- Rear wall of a laboratory chiller's cabinet, with the electrical sockets and an air outlet.
- Datum: bench level, centre line, outer rear face; x to the right seen from the front; (x, height) in mm.
- The tank carries two hose ports, 22 across corners, at (25.5, 501) and (-29.5, 501), and a 9.5 mm overflow tube at (25.5, 452.5). The panel is fitted over them from behind. Hoses may pull 100 N, which must not reach it.
- A cover plate, 121 × 185, closes the gap round them: centre (-4.5, 521.5), M4 at ±54.5 and ±86 from there.
- Snap-in C20 inlet: opening 24.5 × 32 at (-89.5, 576). USB socket: 12 × 13 at (89.5, 588.5), M3 15 above and below.
- Side panels: inner faces x ±111.8, M4 at height 321. Deck: M4 at height 307. Both 13 inside the rear face.
- Feet: M4 at x ±96, 21 inside, 80 N each. Cabinet top rests at 618.8.
- Six M4 earth points are needed near the left edge.
- Fan air leaves below height 288; no 12 mm finger may enter.
- Yearly need: 1,500.

The hose ports belong to the tank, so this panel must go over them and stay clear of their load. A 96 × 168 mm window does both: it leaves 7 mm or more beside the port hexagons, and a separate plate closes it afterwards.

I make the panel from 1.2 mm DC01, turret-punched, bent and powder-coated. The vents are 180 identical 8 mm squares on an 11 mm pitch, one standard punch. They open 180 × 64 mm² = 115 cm² between heights 66 and 262, all below the deck, and 8 mm stops a 12 mm finger.

Side flanges 24 mm deep hold the side panels and deck. The left one also has six 4 mm holes for earth studs, four just below the inlet and two below the deck. The foot flange is 36 mm deep, enough for the feet's screws at 21 mm, and a 12 mm flange carries the top. Inlet and USB openings follow their sockets.

CAD program (CadQuery, mm):

```python
"""Rear panel, laid on its outer face: x as in the brief, y is the height above the bench, z runs from the outer face into the cabinet."""

import math

import cadquery as cq

HALF, HEIGHT, FOOT = 113, 620, 16
T = 1.2
OUT = HALF - T  # faces of the flanges under the side panels
SIDE_FLANGE = 24
TOP_FLANGE = 12
FOOT_FLANGE = 36
BASE_Z = FOOT + T
CLEAR3 = 3.4
CLEAR4 = 4.5
CLINCH4 = 5.4
EDGE_Y, MID_SCREW_Z = 13, 321
FOOT_X, FOOT_Y = 96, 21
VENT = 8
REAR_VENTS = [((0, 164), (11, 11), (10, 18))]
DECK_STUD_Z = 307
KEYPAD_R = 6
PLATE = (-4.5, 521.5)
REAR_WINDOW = (96, 168)
PLATE_SCREWS = [(PLATE[0] + u * 54.5, PLATE[1] + v * 86) for u in (-1, 1) for v in (-1, 1)]
INLET = (-89.5, 576)
INLET_HOLE = (24.5, 32)
USB, USB_HOLE = (89.5, 588.5), (12, 13)  # USB type B
USB_SCREWS = [(USB[0], USB[1] + s * 15) for s in (-1, 1)]
EARTHS = [(z, EDGE_Y) for z in (535, 515, 495, 475, 240, 215)]


def cross_holes(d, places, x0=-HALF, x1=HALF):
    """Holes along x, at (y, z)."""
    return cq.Workplane("YZ", origin=(x0, 0, 0)).pushPoints(places).circle(d / 2).extrude(x1 - x0)


def flange(start, end, t, height):
    """Bends a flange up from a sheet that lies left of the edge; inside radius t."""
    edge = cq.Vector(*end, 0) - cq.Vector(*start, 0)
    out = edge.cross(cq.Vector(0, 0, 1))
    c = math.sqrt(0.5)
    return (
        cq.Workplane(cq.Plane(origin=(*start, 0), xDir=out, normal=edge * -1))
        .moveTo(0, 0)
        .threePointArc((2 * t * c, 2 * t * (1 - c)), (2 * t, 2 * t))
        .lineTo(2 * t, height)
        .lineTo(t, height)
        .lineTo(t, 2 * t)
        .threePointArc((t * c, 2 * t - t * c), (0, t))
        .close()
        .extrude(-edge.Length)
    )


# A sheet by its outside sizes, with flanges of the given heights and open corners.
x, y0, y1 = OUT - 2 * T, FOOT + 2 * T, HEIGHT - T - 2 * T
part = cq.Workplane("XY").center(0, (y0 + y1) / 2).rect(2 * x, y1 - y0).extrude(T)
for start, end, height in (
    ((x, y0), (x, y1), SIDE_FLANGE),
    ((-x, y1), (-x, y0), SIDE_FLANGE),
    ((-x, y0), (x, y0), FOOT_FLANGE),
    ((x, y1), (-x, y1), TOP_FLANGE),
):
    part = part.union(flange(start, end, T, height))

window = cq.Workplane("XY").center(*PLATE).rect(*REAR_WINDOW).extrude(T).edges("|Z").fillet(KEYPAD_R)
middle, pitch, count = REAR_VENTS[0]
vents = cq.Workplane("XY").center(*middle).rarray(*pitch, *count).rect(VENT, VENT).extrude(T)

part = (
    part.cut(window)
    .cut(cq.Workplane("XY").center(*INLET).rect(*INLET_HOLE).extrude(T))
    .cut(cq.Workplane("XY").center(*USB).rect(*USB_HOLE).extrude(T))
    .cut(cq.Workplane("XY").pushPoints(USB_SCREWS).circle(CLEAR3 / 2).extrude(T))
    .cut(cq.Workplane("XY").pushPoints(PLATE_SCREWS).circle(CLINCH4 / 2).extrude(T))
    .cut(cross_holes(CLINCH4, [(MID_SCREW_Z, EDGE_Y)]))
    .cut(cross_holes(4, [(DECK_STUD_Z, EDGE_Y)]))
    .cut(cross_holes(4, EARTHS, x1=0))
    .cut(
        cq.Workplane("XZ", origin=(0, BASE_Z, 0))
        .pushPoints([(s * FOOT_X, FOOT_Y) for s in (-1, 1)])
        .circle(CLEAR4 / 2)
        .extrude(3)
    )
    .cut(vents)
)

result = part
```
